- The last bending member of a welding robot's wrist. It carries the reducer that turns the tool.
- Datum: where the bending axis (y) crosses the tool axis (x). It swings ±130° in a fork 78 mm wide.
- At y +35: the bending reducer's output, 46 mm across, with ten M4 threads on a 26 mm circle.
- At the −y side: a 35 x 47 x 7 ball bearing on a fixed 35 mm spigot, through which a gear shaft enters.
- At x 83: the tool reducer, with a 54 mm body 20 deep, a 73 mm flange and six M3 screws on a 64 mm circle.
- Two mitre gears, 32 mm across, mesh at the datum and need grease.
- Zeros: a gauge in the fork, at x 57 and z 0 on the +y side, drops its pin into a 5 mm notch. The tool flange has a 3 mm mark on its −y side, which lines up with one on this part.
- Load: 5 kg on a tool flange at x 115; 44 N m peak about y.
- 40 a year.

Two short barrels that cross, hollow inside, are a natural casting. At 40 a year a sand mould with one core suits it, in A356 for low weight at the arm's end. The mould parts on the plane of both axes, with 1.5° of draft.

The cross barrel is 78 mm in diameter and faced to 74 mm wide, so it runs 2 mm clear of the fork on each side. A 40 mm bore from the −y side clears the gears and stops at an 8 mm wall. Ten M4 screws clamp that wall to the reducer: at 5 kN each they hold 10 x 5 x 0.15 x 13 = 98 N m, against 44.

The nose is 73 mm across, like the flange it carries, and leaves a 9.5 mm wall round the 54 mm bore for the M3 threads. Seats for bearing and reducers are milled from three sides. A tapped hole below takes a grease nipple, and two small notches mark the axes' zeros. It is painted.

CAD program (CadQuery, mm):

```python
"""Swing frame."""

import math
import cadquery as cq

PITCH = {3: 0.5, 4: 0.7, 5: 0.8, 6: 1, 8: 1.25, 10: 1.5, 12: 1.75, 16: 2, 20: 2.5, 22: 1.5}
CLEAR = {3: 3.4, 4: 4.5, 5: 5.5, 6: 6.6, 8: 9, 10: 11, 12: 13.5, 16: 17.5, 20: 22}  # ISO 273, medium
BEARING = {6800: (10, 19, 5, 12.9), 6802: (15, 24, 5, 17.9), 6807: (35, 47, 7, 38.8)}  # bore, outside, width, inner ring
TIGHT = 0.01
LEAD_IN = 0.5
STOCK = 3


def polar(r, angle):
    return r * math.cos(math.radians(angle)), r * math.sin(math.radians(angle))


def drill_tip(r):
    return r / math.tan(math.radians(59))


def notch(x, y, d=5):
    """An axis's zero: a mastering gauge's pin drops into it, or it lines up with another."""
    out = math.copysign(1, y)
    r, depth = d / 2, 0.8
    return (
        cq.Workplane("XY", origin=(x, y, 0))
        .polyline([(0, out), (r, out), (r, -out * depth), (0, -out * (depth + drill_tip(r)))])
        .close()
        .revolve(360, (0, 0, 0), (0, 1, 0))
    )


BEND_FLANGE, BEND_OUT_D, BEND_OUT = 5, 46, 17
BEND_OUT_PCD, BEND_OUT_COUNT, BEND_OUT_M = 26, 10, 4
TWIST_OUTSIDE, TWIST_BODY, TWIST_DEPTH = 73, 54, 20
TWIST_PCD, TWIST_COUNT, TWIST_M = 64, 6, 3

GREASE_NIPPLE_D = 6  # thread, major diameter
ZERO_MARK = 3
WRIST_SEAT = 47
SWING_HALF = 37
A5_GAUGE_X = 57
SWING_NIPPLE = (48, 0, -TWIST_OUTSIDE / 2)
SWING_D, TWIST_SEAT, BEND_OUTPUT, SWING_FLOOR, SWING_ROOM = 75, 83, WRIST_SEAT + BEND_FLANGE - BEND_OUT, 27, 36


def swing_casting():
    nose = cq.Workplane("YZ").circle(TWIST_OUTSIDE / 2).extrude(TWIST_SEAT)
    return (
        cq.Workplane("XZ")
        .circle((SWING_D + 3) / 2)
        .extrude(SWING_HALF + STOCK, both=True)
        .union(nose)
        # the seam where the nose meets the round
        .edges(cq.selectors.BoxSelector((5, -38, -40), (45, 38, 40)))
        .fillet(3)
        .intersect(cq.Workplane("XY").box(300, 2 * SWING_HALF, 300))
    )


def swing_core():
    """The gear room, with the support bearing's seat and the twist reducer's seat."""
    bearing_r = (BEARING[6807][1] - TIGHT) / 2
    bearing_floor = BEARING[6807][2] - SWING_HALF
    room_r = (SWING_ROOM + 4) / 2
    room = (
        cq.Workplane("XY")
        .polyline([
            (0, -SWING_HALF),
            (bearing_r + LEAD_IN, -SWING_HALF),
            (bearing_r, LEAD_IN - SWING_HALF),
            (bearing_r, bearing_floor),
            (room_r, bearing_floor),
            (room_r, SWING_FLOOR),
            (0, SWING_FLOOR),
        ])
        .close()
        .revolve(360, (0, 0, 0), (0, 1, 0))
    )
    twist_floor = TWIST_SEAT - TWIST_DEPTH - 1
    bore = (
        cq.Workplane("XY")
        .polyline([
            (5, 0),
            (5, SWING_ROOM / 2),
            (twist_floor, SWING_ROOM / 2),
            (twist_floor, TWIST_BODY / 2),
            (TWIST_SEAT - LEAD_IN, TWIST_BODY / 2),
            (TWIST_SEAT, TWIST_BODY / 2 + LEAD_IN),
            (TWIST_SEAT, 0),
        ])
        .close()
        .revolve(360, (0, 0, 0), (1, 0, 0))
    )
    return room.union(bore)


def make_swing_frame():
    frame = swing_casting().cut(swing_core())

    # bend reducer's output: seat and bolts
    r = BEND_OUT_D / 2
    output_seat = (
        cq.Workplane("XY")
        .polyline([
            (0, BEND_OUTPUT),
            (r, BEND_OUTPUT),
            (r, SWING_HALF - LEAD_IN),
            (r + LEAD_IN, SWING_HALF),
            (0, SWING_HALF),
        ])
        .close()
        .revolve(360, (0, 0, 0), (0, 1, 0))
    )
    output_bolts = (
        cq.Workplane("XZ", origin=(0, BEND_OUTPUT, 0))
        .polarArray(BEND_OUT_PCD / 2, 0, 360, BEND_OUT_COUNT)
        .circle(CLEAR[BEND_OUT_M] / 2)
        .extrude(BEND_OUTPUT - SWING_FLOOR + 1)
    )
    frame = frame.cut(output_seat).cut(output_bolts)

    # twist reducer's case bolts
    pitch, depth = PITCH[TWIST_M], 8
    core = (TWIST_M - pitch) / 2
    end = depth + 2 * pitch + 0.5
    tapped = (
        cq.Workplane("XY", origin=(TWIST_SEAT, 0, 0))
        .polyline([
            (0, 0),
            (0, TWIST_M / 2),
            (-depth, TWIST_M / 2),
            (-depth, core),
            (-end, core),
            (-end - drill_tip(core), 0),
        ])
        .close()
        .revolve(360, (0, 0, 0), (1, 0, 0))
    )
    for k in range(TWIST_COUNT):
        y, z = polar(TWIST_PCD / 2, (180 + 360 * k) / TWIST_COUNT)
        frame = frame.cut(tapped.translate((0, y, z)))

    frame = frame.cut(notch(A5_GAUGE_X, TWIST_OUTSIDE / 2))
    frame = frame.cut(notch(TWIST_SEAT - 5, -TWIST_OUTSIDE / 2, ZERO_MARK))

    # grease nipple, through into the gear room
    nipple = (
        cq.Workplane("XY", origin=SWING_NIPPLE)
        .workplane(offset=-1)
        .circle(GREASE_NIPPLE_D / 2)
        .extrude((TWIST_OUTSIDE - SWING_ROOM) / 2 + 2.5 + 1)
    )
    return frame.cut(nipple)


result = make_swing_frame()
```
